At the mouth of a fire nozzle, water has to leave as a thin conical sheet. Your part stands in the middle of the stream and forms the inner wall of that gap.

Datum: the nozzle's rear flange face, z along the jet. A web across the 66 mm bore has an M12 thread through it, from z = 40 to 58. Three water ports in the web begin 12.5 mm from the axis. The nozzle's seat has its inner edge at radius 35, z = 159.7, and flares outward from there at 60° to the axis. A sliding sleeve of 44.2 mm inside radius passes round the outside; its front edge draws back to z = 178, and your part should stay behind that.

The gap must pass 40 L/s at 0.8 MPa. The water is gritty. The part must come out for cleaning. 100 a year.

The flow sets the gap. At 0.8 MPa water leaves at 40 m/s, so 40 L/s needs 1,000 mm². A cone parallel to the seat and 5 mm off it gives π × (35 + 32.5) × 5 = 1,060 mm².

The part is all round, so it is turned from 6061 in one piece, then hard anodised against grit.

The cone grows from an 18 mm stem to a 76 mm head. The stem clears the ports by 3.5 mm, and the head leaves 6 mm to the sleeve, enough for the water when the sleeve gathers it. The front is flat at z = 171.

The stem's shoulder seats on the web at z = 58, which fixes the gap without adjustment. Behind it come a 9.4 mm undercut and the M12 thread. The water pushes with at most 0.8 × π × 32.5² = 2.7 kN, or 38 MPa in the undercut.

Two 6 mm holes in the front take a pin spanner.

The part in build123d (millimetres):

```python
"""Baffle. Its cone stands the ring gap off the seat, and spreads the water into a sheet."""

from collections import namedtuple
from math import cos, radians, sin, tan
from build123d import *

Holes = namedtuple("Holes", "face spots d depth kind head pitch", defaults=("plain", None, None))


def ring(count, circle, start=0, about=(0, 0)):
    """Places on a bolt circle."""
    return [(about[0] + circle / 2 * cos(radians(start + 360 * k / count)), about[1] + circle / 2 * sin(radians(start + 360 * k / count))) for k in range(count)]


def top(z):
    return Plane.XY.offset(z)


COARSE = {3: 0.5, 4: 0.7, 5: 0.8, 6: 1, 8: 1.25, 10: 1.5, 12: 1.75, 16: 2}
NOZZLE_D = 88
NOZZLE_L = 164
NOZZLE_WEB = (40, 58)
FOG = 120
RING_GAP = 5
BAFFLE_R = 38
BAFFLE_END = 171
BAFFLE_HOLES = Holes(top(BAFFLE_END), ring(2, 40), 6, 5, "blind")  # for a pin spanner


def half_section(*points):
    """A sketch of (r, z) points to revolve about z; a third number chamfers that corner."""
    path = []
    for before, point, after in zip(points[-1:] + points[:-1], points, points[1:] + points[:1]):
        here = Vector(*point[:2])
        path += [here + (Vector(*other[:2]) - here).normalized() * point[2] for other in (before, after)] if len(point) > 2 else [here]
    with BuildSketch(Plane.XZ) as sketch:
        Polygon(*[(p.X, p.Y) for p in path], align=None)
    return sketch.sketch


def pitch_of(holes):
    return holes.pitch or COARSE[holes.d]


def pocket(face, d, depth, spots=((0, 0),)):
    """Cuts round, flat-bottomed pockets down from a face."""
    with BuildSketch(face) as sketch:
        with Locations(*spots):
            Circle(d / 2)
    extrude(sketch.sketch, -depth, mode=Mode.SUBTRACT)


def drill(*patterns):
    """Cuts patterns of holes. A blind thread's core hole runs three pitches deeper."""
    for holes in patterns:
        pocket(holes.face, holes.d, holes.depth, holes.spots)
        if holes.kind == "blind tapped":
            pocket(holes.face, holes.d - pitch_of(holes), holes.depth + 3 * pitch_of(holes), holes.spots)
        if holes.head:
            pocket(holes.face, *holes.head, holes.spots)


def fog_cone(r):
    """The z at which the nozzle's seat, and the sheet of water that leaves it, reach the radius r."""
    return NOZZLE_L - (NOZZLE_D / 2 - 1.5 - r) / tan(radians(FOG / 2))


BAFFLE_THREAD = (NOZZLE_WEB[0], NOZZLE_WEB[1] - 3)

stem, ahead = 9, RING_GAP / sin(radians(FOG / 2))
with BuildPart() as part:
    revolve(half_section((0, BAFFLE_THREAD[0]), (6, BAFFLE_THREAD[0], 1.2), (6, BAFFLE_THREAD[1]), (4.7, BAFFLE_THREAD[1]), (4.7, NOZZLE_WEB[1]), (stem, NOZZLE_WEB[1]),
                         (stem, fog_cone(stem) + ahead), (BAFFLE_R, fog_cone(BAFFLE_R) + ahead), (BAFFLE_R, BAFFLE_END, 1), (0, BAFFLE_END)))
    drill(BAFFLE_HOLES)

result = part.part
```
